This part closes the gearing of a robot joint and carries the output's front bearing. Heights count up from the housing face it sits on.

- Housing: a 65.47 mm bore grips it from 0 to 2. Below 0 the housing is aluminium, 6.5 mm deep, and solid from the steel ring out to a 62 mm circle, except near 288°.
- Host: fits over its 65.5 mm outside and bolts to its top at height 8, with six M5 on a 51 mm circle from 0°.
- Bearing: outer ring 44 mm, from 2 to 7, standing on a steel ring of 48.04 mm that rises to 2.
- Two 3 mm round keys on a 49.2 mm circle, at 78° and 258°, rise to 6.4.

The bearing pushes sideways with up to 1,350 N, and the host may pass 50 N m through the cover. The joint warms to 80 °C. We need 1,200 a year.

The bearing must run true to the housing's bore, so pilot and bearing seat are turned in one chucking, from 6061-T6, and the part is anodised.

The seat is 43.97 mm. Over 60 K, aluminium outgrows the steel ring by about 0.03 mm, which just uses up that interference. A lip with a 43 mm bore stands 0.1 mm above the ring. Below, a 48.3 mm recess clears the steel ring.

Six M4 cap screws on a 55 mm circle sit midway between the M5 holes. Their heads are 4 mm high in 4.7 mm counterbores, so the host's face stays clear. The M5 holes leave 1.0 mm of wall beside the seat, and their full thread is 5.9 mm deep, down to the recess. Two blind 3.06 mm holes take the keys, which set the cover's angle before the press begins.

The part in CadQuery (millimetres):

```python
"""Bearing cover. The housing face it sits on, height 0 in the brief, lies at z = 28."""

import math
import cadquery as cq

SHOULDER_Z = 30
BOSS_D = 65.5
BOSS_Z = 36
RECESS_D = 43
EDGE = 0.3  # edge breaks and lead-ins
PLAY = 0.03  # a sliding shaft is this much under its hole
END_PLAY = 0.05
WARM_FIT = 0.03  # a large steel ring is this much over its seat in aluminium, and stays tight up to 80 C
BOSS_N, BOSS_PCD, BOSS_M = 6, 51, 5
FRONT_BEARING = (35, 44, 5)  # 6707
RING_D = 48
RING_KEY_D, RING_KEY_L, RING_KEY_PCD, RING_KEY_ANGLE, RING_KEY_Z = 3, 12, 49.2, 78, 22.4  # the housing wraps each key by 230 degrees
COVER_Z = SHOULDER_Z - 2
SCREW_PCD = 55
SCREW_ANGLE = 30
SCREW_CLEAR, SCREW_SINK_D, SCREW_SEAT_Z = 4.5, 7.5, 31.3
RING_CLEAR_D = RING_D + 0.3
KEY_HOLE_D = RING_KEY_D + 2 * PLAY
KEY_HOLE_Z = RING_KEY_Z + RING_KEY_L + 0.3
MOUTH = 0.2


def outline(corners):
    """The (radius, height) points of a half section; a third number chamfers that corner."""
    points = []
    for k, (r, z, *size) in enumerate(corners):
        if not size:
            points.append((r, z))
            continue
        for other in (corners[k - 1], corners[(k + 1) % len(corners)]):
            share = size[0] / math.dist((r, z), other[:2])
            points.append((r + (other[0] - r) * share, z + (other[1] - z) * share))
    return points


FRONT_SEAT_D, FRONT_BEARING_TOP = FRONT_BEARING[1] - WARM_FIT, SHOULDER_Z + FRONT_BEARING[2]
COVER_LIP_Z, COVER_ROOF_Z = FRONT_BEARING_TOP + 2 * END_PLAY, SHOULDER_Z + 2 * END_PLAY
COVER = [
    (BOSS_D / 2, COVER_Z, EDGE), (BOSS_D / 2, BOSS_Z, EDGE), (RECESS_D / 2, BOSS_Z, EDGE),
    (RECESS_D / 2, COVER_LIP_Z), (FRONT_SEAT_D / 2, COVER_LIP_Z), (FRONT_SEAT_D / 2, COVER_ROOF_Z, EDGE),
    (RING_CLEAR_D / 2, COVER_ROOF_Z), (RING_CLEAR_D / 2, COVER_Z)]

top = cq.Workplane("XY", origin=(0, 0, BOSS_Z))

# the ring keys clock the cover before it meets the bearing
key_holes = (
    cq.Workplane("XY", origin=(0, 0, COVER_Z))
    .polarArray(RING_KEY_PCD / 2, RING_KEY_ANGLE, 360, 2)
    .circle(KEY_HOLE_D / 2)
    .extrude(KEY_HOLE_Z - COVER_Z)
)

cover = (
    cq.Workplane("XZ")
    .polyline(outline(COVER))
    .close()
    .revolve(360, (0, 0), (0, 1))
    # sunk screw holes
    .copyWorkplane(top)
    .polarArray(SCREW_PCD / 2, SCREW_ANGLE, 360, BOSS_N)
    .cboreHole(SCREW_CLEAR, SCREW_SINK_D, BOSS_Z - SCREW_SEAT_Z)
    .faces(">Z")
    .edges(cq.selectors.RadiusNthSelector(0))
    .chamfer(MOUTH)
    # boss holes
    .copyWorkplane(top)
    .polarArray(BOSS_PCD / 2, 0, 360, BOSS_N)
    .cskHole(BOSS_M, BOSS_M + 2 * MOUTH, 90)
    .cut(key_holes)
)

result = cover
```
